Distances here run from a servo motor's mounting face. Outside it, the shaft is 8 h6 for 25 mm, with a keyway for a 3 x 3 x 14 key and M3 in the end. Behind it come a 608 bearing (8 mm bore) from 0 to 7 mm, held by a retaining ring in front; two rotor cores with 10 mm bores from 13 to 29; a 688 bearing (8 mm bore) from 31.4 to 36.4; and an encoder hub with a 6 mm bore, which stops against a shoulder at 44.85, with a 0.5 mm shim between (picked from 0.1 to 0.9), and has an M2.5 set screw at 51.15. That screw must always find the same angle to the keyway. Nothing may pass 55 mm. The shaft carries 78 N across at 20 mm outside the face, 49 N inward and 0.96 N m, at up to 4,500 rpm. The yearly need is 20,000.

Every neighbour slides on from one end or the other, so the diameters fall away from a single collar 11.5 mm across. The cores come from the rear onto a 10.02 mm seat, and the 608 comes from the front. The collar stops both.

C45 turned from bar is strong enough without hardening. The weakest section is the ring groove, 7.6 mm across: 78 × 20 / 43 gives 36 MPa in bending, and peak torque adds 11 MPa of shear. Bearing journals are ground to 8.004 mm, a light press fit.

Behind the cores a 9.5 mm neck passes through their bores and gives the 688 its shoulder. The rear stub is 5.99 mm, so the hub slides on with 0.01 mm of play, and its shoulder is 7.5 mm across.

The keyway is 1.8 mm deep and runs out at the tip. A flat 0.4 mm deep, in line with it, takes the set screw and fixes the hub's angle.

The model, in CadQuery:

```python
"""Shaft. Its rear end is z = 0, and the motor's mounting face is z = 54. The names in _Z count from the back of the motor, 3 mm below the rear end."""

import cadquery as cq

COVER_H, BRACKET_H, FRAME_H, FLANGE_H = 14, 7.5, 27, 8.5
BREAK = 0.3  # chamfers and lead-ins
FRONT_BEARING_W = 7
REAR_BEARING_W = 5
ENCODER_SEAT = 1.5
REAR_WEB = 3
WASHER_ROOM = 2.1
SHAFT_D, SHAFT_OUT = 8, 25
KEY_W = 2.98
KEY_DEEP = 1.8
KEY_L = 15.5
END_THREAD, END_HOLE, END_SINK_D = 6, 8, 3.8
COLLAR_D, CORE_SEAT_D, NECK_D, HUB_STOP_D, STUB_D, STUB_END = 11.5, 10, 9.5, 7.5, 6, 3
FLAT_L, FLAT_DEEP = 3.5, 0.4  # for the hub's set screw, in line with the keyway
JOURNAL_D = SHAFT_D + 0.004  # the middle of 8 k5
RING_GROOVE_D = 7.6
RING_GROOVE_W = 0.9
LAMINATIONS, LAMINATION_T, STACK_FOOT = 32, 0.5, 6.5
CORE_PRESS = 0.02
BOARD_SEAT = 7.6
RECEIVER_H = 1.1
SLIT_H = 0.4
SLIT_GAP = 0.35
DISC_T = 1
HUB_FLANGE_H = 1.2
HUB_SCREW_AT = 4.6
HUB_PLAY = 0.01
SHIM_T = 0.5
FRAME_Z = COVER_H + BRACKET_H
FACE_Z = FRAME_Z + FRAME_H + FLANGE_H
STACK_H = LAMINATIONS * LAMINATION_T
STACK_Z = FRAME_Z + STACK_FOOT
WASHER_Z = COVER_H + ENCODER_SEAT + REAR_WEB
REAR_BEARING_Z = WASHER_Z + WASHER_ROOM
FRONT_BEARING_Z = FACE_Z - FRONT_BEARING_W
DISC_Z = BOARD_SEAT + RECEIVER_H + SLIT_H + SLIT_GAP
HUB_Z = DISC_Z + DISC_T
HUB_STOP_Z = HUB_Z + HUB_FLANGE_H + SHIM_T


def turned(*corners):
    """The half section through corners (radius, z), revolved about the Z axis."""
    return cq.Workplane("XZ").polyline(corners).close().revolve(360, (0, 0), (0, 1))


def shaft_steps():
    """Diameter and upper end of each step of the shaft, from its rear end."""
    steps = [(STUB_D - HUB_PLAY, HUB_STOP_Z), (HUB_STOP_D, REAR_BEARING_Z), (JOURNAL_D, REAR_BEARING_Z + REAR_BEARING_W), (NECK_D, STACK_Z),
             (CORE_SEAT_D + CORE_PRESS, STACK_Z + STACK_H), (COLLAR_D, FRONT_BEARING_Z), (JOURNAL_D, FACE_Z), (SHAFT_D, FACE_Z + SHAFT_OUT)]
    return [(d, z - STUB_END) for d, z in steps]


(stub, z0), (stop, z1), (rear, z2), (neck, z3), (seat, z4), (collar, z5), (front, groove), (out, tip) = [(d / 2, z) for d, z in shaft_steps()]
shaft = turned((0, 0), (stub - BREAK, 0), (stub, BREAK), (stub, z0), (stop, z0), (stop, z1 - 0.5), (rear, z1), (rear, z2), (neck, z2), (neck, z3 - 0.5), (seat, z3 + 0.5),
               (seat, z4), (collar, z4), (collar, z5), (front, z5), (front, groove), (RING_GROOVE_D / 2, groove), (RING_GROOVE_D / 2, groove + RING_GROOVE_W),
               (out, groove + RING_GROOVE_W), (out, tip - 0.5), (out - 0.5, tip), (0, tip))
end_hole = turned((0, tip), (END_SINK_D / 2, tip), (1.5, tip + 1.5 - END_SINK_D / 2), (1.5, tip - END_THREAD), (1.25, tip - END_THREAD), (1.25, tip - END_HOLE),
                  (0, tip - END_HOLE - 0.75))
keyway = cq.Workplane("YZ", origin=(out - KEY_DEEP, 0, tip)).slot2D(2 * KEY_L, KEY_W, 90).extrude(SHAFT_D)
# flat for the hub's set screw
flat = cq.Workplane("YZ", origin=(stub - FLAT_DEEP, 0, HUB_Z - HUB_SCREW_AT - STUB_END)).rect(STUB_D, FLAT_L).extrude(STUB_D)

result = shaft.cut(end_hole).cut(keyway).cut(flat)
```
